The sliding plate of a tool magazine carries a carousel and its motor. The datum is the carousel's axis on the plate's top face, x along the travel, y towards the rail. A fixed shaft stands there on a foot 25 mm across and 17.5 mm long, with a 5 mm dowel at y 19. A gear motor hangs below at x -80: spigot 40 mm, four M8 on a 106 mm square, adjustable 0.2 mm each way along x by a screw from the plate's edge. Two guide blocks, 60 mm wide with four M8 on a 40 mm square, sit below at x -110 and -10, y 102.

Lugs 16 mm thick hang at (44, 218), (44, 158) and (-139, 158), each on two M6 22 mm apart along y. An M10 eye bolt passes at (12.5, 158). Sensor brackets and cable mounts stand on top. The roll moment at the rail is 110 N m; 200 a year.

All these neighbours meet one of two parallel faces, so a flat plate does it: S235, laser cut, ground on both faces to 18.5 mm and zinc plated. The outline, 199 x 310 mm, just takes in the motor's screws and the lugs.

Stress is low, about 12 MPa through the front row of block screws. Stiffness sets the thickness, since a 12 mm plate would bend 3.7 times as far. The depth also leaves 1 mm beyond the shaft's foot, so its washer clamps, and gives the motor's M8 screws full threads.

The shaft bore and motor seat are cut in one set-up, because their distance governs the drive. The motor seat is 40 mm wide but 40.4 long, which lets the motor shift along x only. A hole from the left edge, 10 mm below the top, carries the push screw.

Two dowels at y 69.5 give the blocks an edge to lie against. Block and lug screws sink into counterbores.

CAD program (build123d, mm):

```python
"""Carriage. Origin: the carousel's axis, on the top face."""

from math import radians, tan
from build123d import *

CLEAR = {4: 4.5, 6: 6.6, 8: 9, 10: 11, 12: 13.5}  # clearance holes, ISO 273
PITCH = {4: 0.7, 5: 0.8, 6: 1, 8: 1.25, 10: 1.5}
COUNTERBORE = {6: (11, 6.5), 8: (15, 8)}
BEAM_TOP = 210
PAD_H = 6.5
RAIL_Y = 102
BLOCK_W = 60
BLOCK_TOP = 45
BLOCK_HOLES = 40
BLOCKS_X = (-110, -10)  # both stay on the rail over the cylinder's whole stroke
RAIL_Z = BEAM_TOP + PAD_H
PLATE_LEFT, PLATE_RIGHT, PLATE_FRONT, PLATE_T, PLATE_CORNER = -147, 52, -65, 18.5, 10
PLATE_BACK = 245
PLATE_UNDER = RAIL_Z + BLOCK_TOP
DECK = PLATE_UNDER + PLATE_T
PLATE_TIES, PLATE_THREAD = [(-138, 28), (-118, 150), (-118, 215)], 10
TRAVEL = 120
ROD_Y = 218
STOP_Y = 158
LUG_T = 16
LUG_SCREWS = 22
LUGS = [(PLATE_RIGHT - LUG_T / 2, ROD_Y), (PLATE_RIGHT - LUG_T / 2, STOP_Y), (PLATE_LEFT + LUG_T / 2, STOP_Y)]
POST_X = (PLATE_LEFT + PLATE_RIGHT + TRAVEL) / 2
CENTRES = 80
CRANK_REST = 205  # where the count sensor stops the roller, in the dwell
MOTOR_BOLTS = 106
MOTOR_SPIGOT, MOTOR_SHIFT = 40, 0.2  # the seat fits the spigot sideways and lets it shift each way along the line of centres
PUSH_DROP = 10
PUSH_CLEAR = 27
FOOT_D = 25
SHAFT_DOWEL_R = 19
DOWEL_D = 5
DOWEL_TIGHT = 0.02
DOWEL_SEAT = DOWEL_D - DOWEL_TIGHT
BRACKET_SCREW_X = 15.5
BRACKET_SCREWS = 19
COUNT_R = 45
HOME_ANGLE = 135
HOME_R = 77
DOWN = (Align.CENTER, Align.CENTER, Align.MAX)


def square_of(x, y, side):
    return [(x + i * side / 2, y + j * side / 2) for i, j in ((-1, -1), (1, -1), (1, 1), (-1, 1))]


def pairs_at(places, x, span):
    """Where two holes, span apart at x in each of the places, lie in plan."""
    return [tuple((place * Pos(x, y)).position)[:2] for place in places for y in (-span / 2, span / 2)]


COUNT_BRACKET = Pos(-CENTRES, 0, DECK) * Rot(0, 0, CRANK_REST) * Pos(COUNT_R, 0)
HOME_BRACKET = Rot(0, 0, HOME_ANGLE) * Pos(HOME_R, 0, DECK)
BRACKET_XY = pairs_at([COUNT_BRACKET, HOME_BRACKET], BRACKET_SCREW_X, BRACKET_SCREWS)
LUG_XY = pairs_at([Pos(*p) for p in LUGS], 0, LUG_SCREWS)
BLOCK_XY = [p for x in BLOCKS_X for p in square_of(x, RAIL_Y, BLOCK_HOLES)]
BLOCK_DOWELS = [(x, RAIL_Y - (BLOCK_W + DOWEL_D) / 2) for x in BLOCKS_X]  # the blocks' datum faces lie against these
MOTOR_XY = square_of(-CENTRES, 0, MOTOR_BOLTS)


def drilled_depth(size, thread):
    return thread + 3 * PITCH[size]


def blind_hole(d, depth, tapped=False):
    """What a drill, or a drill and a tap, take out below z = 0."""
    r, deep = ((d - PITCH[d]) / 2, drilled_depth(d, depth)) if tapped else (d / 2, depth)
    with BuildPart() as hole:
        Cylinder(d / 2, depth, align=DOWN)
        Cylinder(r, deep, align=DOWN)
        with Locations((0, 0, -deep)):
            Cone(0, r, r / tan(radians(59)), align=DOWN)
    return hole.part


with BuildPart() as plate:
    with BuildSketch() as outline:
        with Locations((PLATE_LEFT, PLATE_FRONT)):
            Rectangle(PLATE_RIGHT - PLATE_LEFT, PLATE_BACK - PLATE_FRONT, align=Align.MIN)
        chamfer(outline.vertices(), PLATE_CORNER)
        with Locations((-CENTRES, 0)):
            SlotCenterToCenter(2 * MOTOR_SHIFT, MOTOR_SPIGOT, mode=Mode.SUBTRACT)
    extrude(amount=-PLATE_T)
    Hole(FOOT_D / 2)
    for d, places in (DOWEL_SEAT, [(0, SHAFT_DOWEL_R), *BLOCK_DOWELS]), (8, MOTOR_XY), (CLEAR[10], [(POST_X, STOP_Y)]):
        with Locations(places):
            Hole(d / 2)
    with Locations(Pos(PLATE_LEFT, 0, -PUSH_DROP) * Rot(0, -90, 0)):
        CounterBoreHole(8 / 2, CLEAR[8] / 2, PUSH_CLEAR, -CENTRES - PLATE_LEFT)
    with Locations(BRACKET_XY + PLATE_TIES):
        add(blind_hole(4, PLATE_THREAD, tapped=True), mode=Mode.SUBTRACT)
    for size, places in (8, BLOCK_XY), (6, LUG_XY):
        with Locations(places):
            CounterBoreHole(CLEAR[size] / 2, COUNTERBORE[size][0] / 2, COUNTERBORE[size][1])

result = plate.part
```
